A robot's rod ends sit on steel balls, and this part is the bearing between the aluminium cup and the ball. It wears, so users must be able to replace it.

From the ball's centre: the cup's bore is 15 mm across, its flat floor lies 6.5 mm behind the centre, and its rim 0.5 mm in front. The floor has an 8 mm hole for a punch. The ball is hardened and ground stainless, 13 mm in diameter. A spring seats it with about 80 N, and the rod pushes with up to 300 N. The joint swings 44° sideways. There is no grease and no seal, since nothing may drip on the goods.

With the spring unhooked, the ball must come out by hand without force. Play on the ball should stay near 0.06 mm. We need 240 a year, plus spares.

Running dry against ground steel calls for a slippery plastic that machines to close sizes, so this is acetal, turned from bar. Seat and race are cut in one chucking, which keeps them concentric.

The outside is 15.04 mm, a press of 0.04 mm in the cup. That squeezes the race, so I cut it at 13.10 mm; once pressed in, it closes to about 13.06 mm and leaves the 0.06 mm of play asked for.

The race is a half sphere, followed by 0.5 mm of straight bore up to the rim. With no lip, the ball lifts out freely. The liner fills the cup from floor to rim, 7 mm, so metal backs the thin wall over its whole length.

A 6 mm hole in the bottom is smaller than the cup's 8 mm hole, so a punch from behind catches the liner and drives it out. A 0.5 mm chamfer leads it in. Dry wear life is still to be tested.

CAD program (OpenSCAD, mm):

```openscad
// Socket liner. The cup backs it over its whole length, and the press closes the race to 0.06 of play on the ball.

$fn = 96;
eps = 0.01;

BALL_D = 13;
CUP_RIM = 0.5;
CUP_FLOOR = 6.5;
LINER_D = 15;
LINER_PRESS = 0.04;
LINER_PLAY = 0.1;
LINER_HOLE = 6;
EDGE = 0.5;

race = (BALL_D + LINER_PLAY) / 2;
outer = (LINER_D + LINER_PRESS) / 2;

module liner() {
    rotate_extrude()
        difference() {
            polygon([
                [LINER_HOLE / 2, -CUP_RIM],
                [outer, -CUP_RIM],
                [outer, CUP_FLOOR - EDGE],
                [outer - EDGE, CUP_FLOOR],
                [LINER_HOLE / 2, CUP_FLOOR]
            ]);
            circle(race);
            translate([0, -CUP_RIM - eps])
                square([race, CUP_RIM + eps]);
        }
}

liner();
```
